- Clamps the upper edge of a nitrile strip, 0.5 mm thick, to an aluminium wall, so that joint compound at 0.05 bar cannot leak past.
- The wall's face is flat, 6.4 mm high and 285 mm long, between two side plates. A ledge closes it above.
- In front of the face 4 mm are free, for strip, clamp and fixings together.
- The wall can be drilled and tapped 4-40 to suit, at most 4.1 mm deep; the other side is a sealing face.
- The strip should be squeezed to about 0.4 mm.
- The strip's lower edge moves by a millimetre or two as the blade flexes and must not work loose.
- Wet and washed daily.
- 2,000 a year.

The seal needs pressure along its whole length, and there are only 4 mm of depth. A flat bar with many small screws fits that.

It is laser cut from 1.2 mm stainless 304, deburred and passivated. With the squeezed strip it takes 1.6 mm, which leaves room for low screw heads. It is 6.2 mm high, nearly the full face, and 284 mm long, so it drops between the side plates with 0.5 mm at each end. The corners are rounded by 1 mm.

So thin a bar bows between its screws, and the squeeze fades there. I therefore use eight 4-40 screws at 37 mm pitch, with the last ones 12.5 mm from the ends. The holes are 3.2 mm and leave 1.5 mm of metal above and below, more than the sheet's thickness, so they cut cleanly.

The part in OpenSCAD (millimetres):

```openscad
// Bracket.

$fn = 96;

UNC4_CLEAR = 3.2;
SHEET = 1.2;  // stainless sheet
HALF = 142.5;
BRACKET_H = 6.2;
BRACKET_T = SHEET;
BRACKET_SCREWS = 8;
BRACKET_PITCH = 37;
BRACKET_YS = [for (k = [0 : BRACKET_SCREWS - 1]) (k - (BRACKET_SCREWS - 1) / 2) * BRACKET_PITCH];
CORNER_R = 1;

linear_extrude(BRACKET_T)
    difference() {
        offset(r = CORNER_R)
            square([BRACKET_H - 2 * CORNER_R, 2 * HALF - 1 - 2 * CORNER_R], center = true);
        for (y = BRACKET_YS)
            translate([0, y])
                circle(d = UNC4_CLEAR);
    }
```
